Four check valves sit in the PTFE head of a bellows pump. One design of case must hold poppet and spring at all four. Depths are from the pocket's floor.

- Pocket: M30 x 1.5, 16 mm deep, threaded to 3 mm above a flat floor. The floor has a 15 mm seat, chamfered to 16 mm.
- Poppet: 23.7 mm across, 34 mm long, lift 5 mm. Its conical nose enters such a seat by 2 mm. Suction poppets close on the floor; discharge poppets are turned round and close on the case.
- The spring, 20.2 mm outside and 14 mm inside, bears opposite the nose.
- Neighbouring pockets are 36.8 mm apart. The bellows' end comes down to 56 mm.
- 25 L/min; 0.45 MPa inside the discharge cases up to 50 °C, 0.2 MPa at 180 °C.
- Hot acids and ultrapure water: no metal, rubber or filled plastic.
- 3,200 a year.

To serve both directions, the case needs a seat of its own that matches the head's. Its closed end therefore has a 15 mm hole with the same 0.5 mm chamfer. The room inside is 37 mm long: 34 for the poppet, less 2 that enters the seat, plus 5 of lift. Turned round, the poppet gets the same lift.

The case is turned from PTFE, then milled. The 24 mm bore guides the poppet with 0.3 mm of play. Outside it is 28 mm, and the 2 mm wall sees 0.45 x 12 / 2 = 2.7 MPa. That pressure also pushes the case out of the head with up to 0.45 x 707 = 318 N, which the M30 thread holds. The thread's flanks are cut 0.2 mm oversize, so it locks and seals without glue or a ring.

The end is 8 mm thick and carries a 24 mm hexagon for a socket. The flats stop 3 mm short of the bore, so the tool bears where the end is 4.5 mm thick and not on the thin wall.

The model, in FreeCAD:

```python
"""Valve case."""

import FreeCAD as App
import Part
from FreeCAD import Vector

SPIGOT_AT = 28
SEAT_AT, SEAT_D, SEAT_CHAMFER, LIFT = 12, 15, 0.5, 5
CASE_THREAD = 30
CASE_D, CASE_BORE, CASE_NOSE, CASE_TIP, CASE_AF, CASE_FLAT = 28, 24, 5, 8, 24, 5  # a hexagon for a socket; its flats end 3 short of the bore
POPPET_L = 34
NOSE_D = 12
NOSE_IN = (SEAT_D - NOSE_D) / 2 + SEAT_CHAMFER
CASE_ROOM = POPPET_L - NOSE_IN + LIFT
CASE_L = CASE_ROOM + CASE_TIP
POCKET_DEPTH = SPIGOT_AT - SEAT_AT


def spanner_flats(shape, across, top, length, count=2):
    box = Part.makeBox(across, 2 * across, length, Vector(across / 2, -across, top - length))
    for i in range(count):
        shape = shape.cut(box.rotated(Vector(0, 0, 0), Vector(0, 0, 1), i * 360 / count))
    return shape.removeSplitter()


r, crest = CASE_D / 2, CASE_THREAD / 2
points = [(CASE_BORE / 2, 0), (r, 0), (r, CASE_NOSE), (crest, CASE_NOSE + 1), (crest, POCKET_DEPTH - 1), (r, POCKET_DEPTH), (r, CASE_L), (SEAT_D / 2, CASE_L),
          (SEAT_D / 2, CASE_ROOM + SEAT_CHAMFER), (SEAT_D / 2 + SEAT_CHAMFER, CASE_ROOM), (CASE_BORE / 2, CASE_ROOM)]
profile = Part.Face(Part.makePolygon([Vector(x, 0, z) for x, z in points + points[:1]]))
case = profile.revolve(Vector(0, 0, 0), Vector(0, 0, 1), 360)
case = spanner_flats(case, CASE_AF, CASE_L, CASE_FLAT, 6)

result = case
Part.show(result)
```
